- Carries a small camera at the top of a mast and lets it pan 90 degrees each way, by hand.
- Lower end: fixed for good, 30 mm deep in a socket of 16.1 mm. The upper end is to stand 258 mm above that socket. Datum: the upper end.
- A stem turns inside: 13.2 mm across for the first 10 mm, then 11.7 mm to 28 mm down.
- On the stem, 20 mm down, an O-ring 12.8 mm across when free gives the friction. It wants a 12 mm bore and must go in uncut.
- A 3 mm stop screw stands out of the stem 6 mm down. It keeps the stem in and ends the pan.
- A coiled lead, 11.4 mm across, lies below the stem.
- Load: 20 N sideways, 67 mm above the upper end. Rain, salt. 200 a year.

Drawn 6061-T6 tube of 16 x 2 mm already has the 12 mm bore that ring and lead need, so I saw it to 288 mm and machine only the upper end. Where it leaves the socket, 20 N gives 6.5 N m and 24 MPa.

The O-ring is the delicate part. Pushed straight into a 12 mm bore it would be shaved by the mouth, and then by the edges of the stop's slot. So the first 10 mm is bored to 13.5 mm, and the ring passes both without touching. A 15 degree taper then squeezes it gently into the bore. The stem's 13.2 mm step runs in the same relief.

The slot is 3.6 mm high and cut just over half-way round, so its two ends stop the 3 mm screw at 90 degrees each way. That leaves a little less than half a ring, 1.25 mm thick, with a section modulus of 22 mm³. The stem presses on the mouth with about 69 N, which makes 0.54 N m at the slot's lower edge, or 25 MPa. The tube is anodised.

The model, in FreeCAD:

```python
"""Top tube. Z runs up from its lower end; the upper end, the brief's datum, is at z = 288."""

import math
import FreeCAD as App
import Part
from FreeCAD import Vector

TOP_D = 16
THIN_WALL = 2
TOP_FOLD_Z = 1570
TILT_Z = 1917
TOP_FORK_H = 58
TOP_BLOCK_H = 26
TOP_COLLAR_H = 20
TOP_SOCKET_L = 30
TOP_TUBE_Z = TOP_FOLD_Z + TOP_FORK_H / 2 + TOP_BLOCK_H + TOP_COLLAR_H - TOP_SOCKET_L
STEM_DROP = 14
PAN_SCREW = 3
PAN_SCREW_AT = 6
PAN_SLOT = 3.6
PAN_RELIEF_D, PAN_RELIEF_L, PAN_RELIEF_EDGE = 13.5, 10, 0.3  # the O-ring passes the tube's mouth and slot unsqueezed
PAN_RAMP, PAN_RAMP_R = 15, 2  # its lead-in below the slot, to ISO 3601-2

TOP_TUBE_L, TOP_BORE = TILT_Z - STEM_DROP - TOP_TUBE_Z, TOP_D - 2 * THIN_WALL
PAN_RAMP_Z = TOP_TUBE_L - PAN_RELIEF_L - (PAN_RELIEF_D - TOP_BORE) / 2 / math.tan(math.radians(PAN_RAMP))


def make_top_tube():
    # the rounded corner between the bore and the ramp
    arc_x = TOP_BORE / 2 + PAN_RAMP_R
    arc_z = PAN_RAMP_Z - PAN_RAMP_R * math.tan(math.radians(PAN_RAMP / 2))
    low, mid, high = [
        Vector(arc_x - PAN_RAMP_R * math.cos(a), 0, arc_z + PAN_RAMP_R * math.sin(a))
        for a in (0, math.radians(PAN_RAMP / 2), math.radians(PAN_RAMP))
    ]
    corner = Part.Arc(low, mid, high).toShape()

    # half section of the wall, from the ramp up, over the mouth and back to the bore
    wall = Part.makePolygon([
        high,
        Vector(PAN_RELIEF_D / 2, 0, TOP_TUBE_L - PAN_RELIEF_L),
        Vector(PAN_RELIEF_D / 2, 0, TOP_TUBE_L - PAN_RELIEF_EDGE),
        Vector(PAN_RELIEF_D / 2 + PAN_RELIEF_EDGE, 0, TOP_TUBE_L),
        Vector(TOP_D / 2, 0, TOP_TUBE_L),
        Vector(TOP_D / 2, 0, 0),
        Vector(TOP_BORE / 2, 0, 0),
        low,
    ])
    profile = Part.Face(Part.Wire([corner] + wall.Edges))
    tube = profile.revolve(Vector(0, 0, 0), Vector(0, 0, 1), 360)

    # half a turn for the pan screw
    slot = Part.makeBox(TOP_D, TOP_D, PAN_SLOT,
                        Vector(-TOP_D / 2, -PAN_SCREW / 2, TOP_TUBE_L - PAN_SCREW_AT - PAN_SLOT / 2))
    return tube.cut(slot)


result = make_top_tube()
Part.show(result)
```
